Work on a rotary table is slid over this head, and then a slotted washer is dropped in behind it. The head pulls washer and work back, with up to 4.7 kN.

- The work's bore is 50 mm and must pass over the head by hand.
- The bar behind the head is 17.95 mm in diameter, with an M10 thread 20 mm deep in its end. Its last 5 mm enter the head, to centre it.
- The washer bears on the head's back face, round the bar.
- The head is taken off from the front whenever the fixture is changed, and nothing may stand out of its front to catch the work.

It sits in coolant and is knocked by workpieces. Yearly quantity: 400.

A head that is hit by work and pulled thousands of times should be tough, so it is turned from 42CrMo4. It is 25 mm long and 36 mm at its widest, which leaves 7 mm all round in the work's bore. Both ends step down to 31 mm, which helps the work over the head.

The back has a socket 18 mm across and 5 mm deep for the bar. From the front, a counterbore of 17.5 mm, 11 mm deep, hides the head of an M10 screw. The 9 mm of steel between them carry the pull. Under the screw's head 4.7 kN press on about 88 mm² round the hole's broken edge, or 53 MPa. Tightening presses harder than the pull: a fully tightened M10 screw of class 8.8 gives about 30 kN, or 340 MPa. Quenched and tempered 42CrMo4 bears that, as it yields at 650 MPa or more. An M10 × 25 screw then reaches 16 mm into the bar.

A shallow groove, 2 mm wide, runs round the widest part.

The part in FreeCAD (millimetres):

```python
"""Drawbar head."""

import FreeCAD as App
import Part
from FreeCAD import Vector

CLEAR = {4: 4.5, 5: 5.5, 6: 6.6, 8: 9, 10: 11}  # ISO 273 clearance holes
COUNTERBORE = {5: 9.5, 8: 14, 10: 17.5}
EDGE = 0.5


def length(steps):
    return sum(long for _, long in steps)


BUSH_BORE = 18
HEAD_SCREW = 10
HEAD_SINK = 11
HEAD_RECESS = 5
HEAD_OUT = [(31, 10), (36, 12), (31, 3)]
HEAD_IN = [(BUSH_BORE, HEAD_RECESS), (CLEAR[HEAD_SCREW], length(HEAD_OUT) - HEAD_RECESS - HEAD_SINK), (COUNTERBORE[HEAD_SCREW], HEAD_SINK)]
HEAD_GROOVE = (15, 2, 36, 34.5)  # z, width, mouth, root


def contour(steps, side=1, z=0):
    """The (radius, z) line of a stepped outside (side 1) or bore (side -1), with its edges broken."""
    points = []
    for before, step, after in zip([None, *steps], steps, [*steps[1:], None]):
        r, long = step[0] / 2, step[1]
        first, last = (long > 2 * EDGE and (not other or side * (r - other[0] / 2) > EDGE) for other in (before, after))
        points += [(r - side * EDGE, z), (r, z + EDGE)] if first else [(r, z)]
        points += [(r, z + long - EDGE), (r - side * EDGE, z + long)] if last else [(r, z + long)]
        z += long
    return points


def profile(points):
    """The face in the XZ plane inside a closed line of (radius, z) points."""
    return Part.Face(Part.makePolygon([Vector(r, 0, z) for r, z in [*points, points[0]]]))


def half_section(outside, inside, groove):
    """The face that a turned piece is revolved from."""
    section = profile(contour(outside) + contour(inside, -1)[::-1])
    z, width, mouth, root = groove
    slot = profile([(root / 2, z), (mouth / 2, z), (mouth / 2, z + width), (root / 2, z + width)])
    return section.cut(slot).Faces[0]


head = half_section(HEAD_OUT, HEAD_IN, HEAD_GROOVE).revolve(Vector(0, 0, 0), Vector(0, 0, 1), 360)

result = head
Part.show(result)
```
